One of two walls of a clockwork motor that also props a thin tin body from inside. Datum: winding arbor; (rearward, up) in mm.

Journals: arbor 3.2 at (0, 0), carrying 28 N mm and 2.7 N of tooth force; 1.5 at (-10.39, -6.49), (-10.39, 6.49), (-7.31, 14.95) and (-7.31, 21.15). A 1.5 pilot at (-0.8, 12) has its other bearing in the body's flank.

The opposite wall sends over three tangs, 2.4 × 0.4, with outer faces at the rim: (3.2, -11.9), (-20.18, 0.5), (6.7, 27.38).

Body, inner faces: belly at -20.28, shoulders at 27.48, underside at -11.98, back at 11.18. The breast slopes from (-20.2, 9) to (-13, 27.5). Chamfers of about 4 × 6 run below belly and back. The back is 0.2 thick, with upright slots 0.6 × 2.5 at heights -2.5 and 17.5. A leg swings 0.1 outside this wall, between -16.9 and 0.2 rearward and up to height 10. 50,000 a year.

Gear meshes depend on hole spacing, so all bearing holes are pierced in one stroke in a flat 0.4 mm DC01 plate, zinc plated. Holes are 0.1 mm over their journals. The pilot's is 0.2 mm over, because its other bearing sits in a separate sheet. At 2.7 N a 1.5 mm journal presses with 2.7 / (1.5 × 0.4) = 4.5 MPa, so steel runs directly in the plate.

The outline stops 0.1 mm short of belly and shoulders. A press on the shell there is caught before the sheet dents far. The plate stands back from the breast by up to 4.4 mm and from the front chamfer by up to 3.4 mm, so those two can dent that deep before they meet it.

Three notches in the rim, 2.45 mm wide, take the tangs, which are folded over this plate. Two lugs on the rear edge pass through the back's slots and are folded outside, which ties the back to the motor. The plate also has windows, and two 5.5 mm holes round the arbor; a third falls wholly within the window behind the arbor.

The model, in FreeCAD:

```python
"""Right plate. X runs to the rear and Y up, with the winding arbor at (4.8, 30.5); Z = 0 is its outer face."""

import FreeCAD as App
import Part
from FreeCAD import Vector
from math import cos, radians, sin

TIN = 0.2
LAP = 0.12
TORSO_TOP = 58.5
BELLY_Y = -16
COLLAR_Y = -8.5
BACK_Y = 16.5
WRAP_IN = TIN + LAP
FRAME_T = 0.4
FRAME_R = 0.2
FLOAT = 0.1
FRAME_LOW, FRAME_TOP, FRAME_TOP_R = 18.6, TORSO_TOP - WRAP_IN - TIN - FLOAT, 1.5
FRAME_FRONT, FRAME_REAR = BELLY_Y + WRAP_IN + TIN + FLOAT, BACK_Y - WRAP_IN - TIN  # the front pillar's tang lies ahead of the right leg's swing
FRAME = [(-6, FRAME_LOW), (FRAME_FRONT, 26), (FRAME_FRONT, 35), (COLLAR_Y, 45), (COLLAR_Y, FRAME_TOP), (FRAME_REAR, FRAME_TOP), (FRAME_REAR, 24.5), (12.1, FRAME_LOW)]
FRAME_WINDOWS = [((7, 50.2), (14, 10.2)), ((-10.1, 30.5), (4.8, 8))]
WHEEL_WINDOW = ((11, 33), (6, 17))  # in the right plate only
SPOKE_HOLE_D, SPOKE_HOLE_R, SPOKE_HOLES = 5.5, 6.2, (0, 120, 240)  # round the arbor
PILLARS = [((8, FRAME_LOW), (0, 1)), ((FRAME_FRONT, 31), (1, 0)), ((11.5, FRAME_TOP), (0, -1))]  # place on the rim, way inward
TANG_W = 2.4
TANG_FOLD = 1.4
MOUNT_Z = (28, 48)
ARBOR = (4.8, 30.5)
MODULE = 0.35
WHEEL_TEETH = 60
PINION_TEETH = 10
FINE_MODULE, SECOND_TEETH = 0.3, 50
CRANK_SPREAD = 32  # the crankshafts lie so far above and below the way forward from the arbor
CRANK_REACH = MODULE * (WHEEL_TEETH + PINION_TEETH) / 2
CRANK_Y = ARBOR[0] - CRANK_REACH * cos(radians(CRANK_SPREAD))
CRANK_GAP = 2 * CRANK_REACH * sin(radians(CRANK_SPREAD))
LOWER, UPPER = (CRANK_Y, ARBOR[1] - CRANK_GAP / 2), (CRANK_Y, ARBOR[1] + CRANK_GAP / 2)
ESCAPE_REACH, ESCAPE_LEAN, PALLET_REACH = FINE_MODULE * (SECOND_TEETH + PINION_TEETH) / 2, 20, 6.2
ESCAPE = (CRANK_Y + ESCAPE_REACH * sin(radians(ESCAPE_LEAN)), UPPER[1] + ESCAPE_REACH * cos(radians(ESCAPE_LEAN)))
PALLET = (ESCAPE[0], ESCAPE[1] + PALLET_REACH)
SHAFT_D = 1.5
PLAY = 0.1
JOURNAL_D = 3.2
SHOULDER = (4, 42.5)


def polar(r, angle):
    return r * cos(radians(angle)), r * sin(radians(angle))


def upright_edges(shape):
    return [e for e in shape.Edges if e.BoundBox.ZLength > FRAME_T / 2]


def hole(at, d):
    return Part.makeCylinder(d / 2, FRAME_T + 2, Vector(at[0], at[1], -1))


def block(at, size):
    return Part.makeBox(size[0], size[1], FRAME_T + 2, Vector(at[0] - size[0] / 2, at[1] - size[1] / 2, -1))


def window(at, size):
    shape = block(at, size)
    return shape.makeFillet(1.5, upright_edges(shape))


def tab(rim, t, width, fold, r):
    """A tab that leaves the outer edge of a rim along X and is then folded toward Z."""
    def point(x, z):
        return Vector(rim[0] + x, rim[1] - width / 2, z)

    bend = r + t  # outer radius, and the height of the bend's centre
    outer_x, outer_z = polar(bend, -45)
    inner_x, inner_z = polar(r, -45)
    section = Part.Wire([
        Part.Arc(point(0, 0), point(outer_x, bend + outer_z), point(bend, bend)).toShape(),
        Part.LineSegment(point(bend, bend), point(bend, bend + fold)).toShape(),
        Part.LineSegment(point(bend, bend + fold), point(r, bend + fold)).toShape(),
        Part.LineSegment(point(r, bend + fold), point(r, bend)).toShape(),
        Part.Arc(point(r, bend), point(inner_x, bend + inner_z), point(0, t)).toShape(),
        Part.LineSegment(point(0, t), point(0, 0)).toShape(),
    ])
    return Part.Face(section).extrude(Vector(0, width, 0))


def frame_outline():
    corners = [Vector(x, y, 0) for x, y in FRAME[::-1]]
    outline = Part.Face(Part.makePolygon(corners + corners[:1])).extrude(Vector(0, 0, FRAME_T))
    outline = outline.makeFillet(1, [e for e in upright_edges(outline) if e.CenterOfMass.y < FRAME_TOP - 0.01])
    return outline.makeFillet(FRAME_TOP_R, [e for e in upright_edges(outline) if e.CenterOfMass.y > FRAME_TOP - 0.01])


def rim_notch(at, inward, width, depth):
    return block(at, (2 * depth, width) if inward[0] else (width, 2 * depth))


cuts = [hole(at, SHAFT_D + PLAY) for at in (LOWER, UPPER, ESCAPE, PALLET)]
cuts += [window(at, size) for at, size in FRAME_WINDOWS]
for angle in SPOKE_HOLES:
    x, y = polar(SPOKE_HOLE_R, angle)
    cuts.append(hole((ARBOR[0] + x, ARBOR[1] + y), SPOKE_HOLE_D))
cuts.append(hole(ARBOR, JOURNAL_D + PLAY))
cuts.append(hole(SHOULDER, SHAFT_D + 2 * PLAY))
cuts.append(window(*WHEEL_WINDOW))
for at, inward in PILLARS:
    cuts.append(rim_notch(at, inward, TANG_W + 0.05, FRAME_T + 0.15))

plate = frame_outline()
for tool in cuts:
    plate = plate.cut(tool)
for z in MOUNT_Z:
    plate = plate.fuse(tab((FRAME_REAR, z), FRAME_T, TANG_W - 0.4, TANG_FOLD, FRAME_R) if False else tab((FRAME_REAR, z), FRAME_T, TANG_W, TANG_FOLD, FRAME_R))

result = plate.removeSplitter()
Part.show(result)
```
